Two 12 V batteries, 13 kg together, stand in a steel tray under a cart. Design the wall behind them, which also anchors the rear end of their hold-down strap.

Measure heights from the tray's floor, and depths rearward from the wall's battery side. The tray is 187.2 mm wide inside. The strap's foot, 50 mm wide, sits 148.1 mm high. Its M5 thumb screw comes from above, 12.5 mm deep, and pulls up with as much as 200 N. Nobody can reach a loose nut there.

Two foam strips, 140 × 20 mm, will be stuck to the battery side, centred 15 and 133 mm high. A contactor 36 mm high starts 4 mm deep. In a bump the batteries push back with about 130 N. Keep it light. Quantity: 50 a year.

One folded sheet does both jobs: a wall for the batteries and a flange for the strap. It is laser-cut from 1.9 mm S235, so it can be welded to the steel tray. At 1.9 mm it also stays 2 mm clear of the contactor.

The wall is 187.2 mm wide and 148.1 mm high. At its top a 25 mm flange turns rearward, away from the batteries, and puts the strap's foot at its height. A 7.2 mm hole, 12.5 mm back, locates an M5 weld nut underneath. The nut goes on while the sheet is bare, and its thread is masked for the powder coat.

The screw's 200 N acts about 11 mm from the wall. Over a 50 mm strip that is 2,200 / 30 = 73 MPa.

A 130 × 90 mm window takes out about 170 g. It lies from 29 to 119 mm high, between the foam strips, so both keep full backing.

The part in build123d (millimetres):

```python
"""Tray partition. Stands behind the batteries, with y up; its flange takes the strap"""

from build123d import *

GAUGE = 1.9
WELD_NUT = {5: (7, 10, 4), 6: (8, 11, 5)}
NUT_HOLE = {d: pilot + 0.2 for d, (pilot, _, _) in WELD_NUT.items()}
TUBE_W = 25
TUBE_H = 30
FRAME_Z = 203
FRAME_TOP = FRAME_Z + TUBE_H / 2
TRAY_W = 191
TRAY_Z = 68
TRAY_FLOOR = TRAY_Z + GAUGE
TRAY_IN = TRAY_W / 2 - GAUGE


def rod(d, z0, z1, at=((0, 0),), plane=Plane.XY, mode=Mode.ADD):
    with BuildSketch(plane.offset(z0)) as circles:
        with Locations(*at):
            Circle(d / 2)
    extrude(circles.sketch, z1 - z0, dir=plane.z_dir, mode=mode)


def holes(d, z0, z1, at=((0, 0),), plane=Plane.XY):
    rod(d, z0, z1, at, plane, Mode.SUBTRACT)


def pad(w, h, z0, z1, at=((0, 0),), r=0, plane=Plane.XY, mode=Mode.ADD):
    with BuildSketch(plane.offset(z0)) as outline:
        with Locations(*at):
            RectangleRounded(w, h, r) if r else Rectangle(w, h)
    extrude(outline.sketch, z1 - z0, dir=plane.z_dir, mode=mode)


def pocket(w, h, z0, z1, at=((0, 0),), r=0, plane=Plane.XY):
    pad(w, h, z0, z1, at, r, plane, Mode.SUBTRACT)


def rounded(corners, plane=Plane.XY):
    """A sketch through corners (x, y) or (x, y, radius)."""
    with BuildSketch(plane) as outline:
        with BuildLine():
            Polyline(*[c[:2] for c in corners], close=True)
        make_face()
        for x, y, r in (c for c in corners if len(c) == 3):
            fillet(outline.vertices().sort_by_distance((x, y, 0))[0], r)
    return outline.sketch


def prism(corners, z0, z1, plane=Plane.XY, mode=Mode.ADD):
    extrude(rounded(corners, plane.offset(z0)), z1 - z0, dir=plane.z_dir, mode=mode)


def shifted(path, by):
    """An open path of straight legs, moved to its left."""
    normals = [Vector(a[1] - b[1], b[0] - a[0]).normalized() for a, b in zip(path, path[1:])]
    moves = [(m + n) * (by / (1 + m.dot(n))) for m, n in zip(normals[:1] + normals, normals + normals[-1:])]
    return [(p[0] + v.X, p[1] + v.Y) for p, v in zip(path, moves)]


def bent(path, t):
    """Corners of a strip that lies left of the path, bent to an inside radius of one thickness."""
    left = [(b[0] - a[0]) * (c[1] - b[1]) > (b[1] - a[1]) * (c[0] - b[0]) for a, b, c in zip(path, path[1:], path[2:])]
    sides = [[line[0], *[(*p, 2 * t if turn == outer else t) for p, turn in zip(line[1:], left)], line[-1]] for line, outer in ((path, True), (shifted(path, t), False))]
    return sides[0] + sides[1][::-1]


UPPER = Plane(origin=(0, 0, 0), x_dir=(1, 0, 0), z_dir=(0, 1, 0))  # x and -z; its depth is y
PARTITION_H = FRAME_TOP - TRAY_FLOOR

with BuildPart() as partition:
    prism(bent([(0, 0), (PARTITION_H, 0), (PARTITION_H, TUBE_W)], GAUGE), -TRAY_IN, TRAY_IN, Plane.YZ)
    pocket(130, 90, 0, GAUGE, [(0, PARTITION_H / 2)], 12)
    holes(NUT_HOLE[5], PARTITION_H - GAUGE, PARTITION_H, [(0, -TUBE_W / 2)], UPPER)

result = partition.part
```
